- Connects a drone's leg to the skid that it lands on.
- Datum: the point where both tubes' axes cross at right angles; z runs up the leg, y along the skid.
- Skid: an 18 mm tube that runs through, with an M3 bolt across it at the datum, along x.
- Leg: an 18 mm tube with 1 mm wall. It ends at z = 11.5 and has an M3 bolt at z = 32, along x.
- Both bolts are M3 x 30 with 4 mm lock nuts.
- The ground is 18 mm below the datum.
- Hard landing: 780 N from the skid into the leg, which leans 17° from the vertical.
- Mud, water and spray liquid, 0 to 40 °C.
- 12,000 needed each year.

Landing force should go from tube to tube by pressure, with the bolts only keeping things together. The leg therefore stands on a ledge at z = 11.5. The drill leaves this ledge sloping inward, so the tube's outer edge touches first. About 750 N goes down the leg. Over the tube's whole 53 mm² end that would be 14 MPa, but on the slope the edge sinks in only until a narrow ring carries it. If wet, warm glass-filled nylon yields at about 80 MPa, the ring needs 9.4 mm²: it is 0.17 mm wide, and the edge sinks about 0.1 mm. The bolt holes leave the leg 0.4 mm of play, so the bolts stay out of it. And nylon doesn't rust in mud.

The skid passes through a sleeve 24 mm across and 38 mm long. The leg's socket is 23 mm across and reaches z = 44, which gives it 32 mm of hold. Two 2 mm webs brace the corners between them. Below the datum the sleeve reaches 12 mm, so it stays 6 mm off the ground.

Flat pads set the bolts' grip at 25 mm, so an M3 x 30 fills its nut. The part is moulded with three slides. The cores need draft, but the tubes need a parallel fit, so both bores are drilled out to 18.15 mm afterwards.

The part in CadQuery (millimetres):

```python
"""Skid tee."""

from math import radians, tan
import cadquery as cq

M3_CLEAR = 3.4
DRILL_POINT = 118
FITTING_D, FITTING_BORE, FITTING_FLAT = 23, 18.15, 12.5
TEE_SEAT, TEE_BOLT, TEE_H, TEE_HALF = 11.5, 32, 44, 19


def both_sides(half):
    return half + [(-x, y) for x, y in reversed(half)]


def pins(plane, d, length, draft, points=((0, 0),)):
    """Drafted bosses or cores that stand on a plane and narrow away from it."""
    pin = cq.Solid.makeCone(
        d / 2,
        d / 2 - abs(length) * tan(radians(draft)),
        abs(length),
        dir=cq.Vector(0, 0, 1 if length > 0 else -1),
    )
    return plane.pushPoints(points).eachpoint(lambda loc: pin.moved(loc), True)


def drilled(z, d, depth):
    """A blind hole that ends in a drill's point: its floor lies at z, its mouth `depth` above."""
    tip = -d / 2 / tan(radians(DRILL_POINT / 2))
    return (
        cq.Workplane("XZ")
        .polyline([(0, tip), (d / 2, 0), (d / 2, depth), (0, depth)])
        .close()
        .revolve(360, (0, 0, 0), (0, 1, 0))
        .translate((0, 0, z))
    )


bolts = [(0, 0), (0, TEE_BOLT)]
part = (
    cq.Workplane("XZ")
    .circle((FITTING_D + 1) / 2)
    .extrude(TEE_HALF, both=True)
    .union(cq.Workplane("XY").circle(FITTING_D / 2).extrude(TEE_H))
    .union(
        cq.Workplane("YZ")
        .polyline(both_sides([(TEE_HALF - 1, 11), (11, 30)]))
        .close()
        .extrude(1, both=True)
    )
)
for side in (1, -1):
    pads = cq.Workplane("YZ").workplane(offset=side * 10)
    part = part.union(pins(pads, 8, side * (FITTING_FLAT - 10), 5, bolts))

result = (
    part.cut(pins(cq.Workplane("XY").workplane(offset=TEE_SEAT), 15, -TEE_SEAT, 2))
    .cut(cq.Workplane("XZ").circle(FITTING_BORE / 2).extrude(TEE_HALF, both=True))
    .cut(drilled(TEE_SEAT, FITTING_BORE, TEE_H))
    .cut(cq.Workplane("YZ").pushPoints(bolts).circle(M3_CLEAR / 2).extrude(20, both=True))
)
```
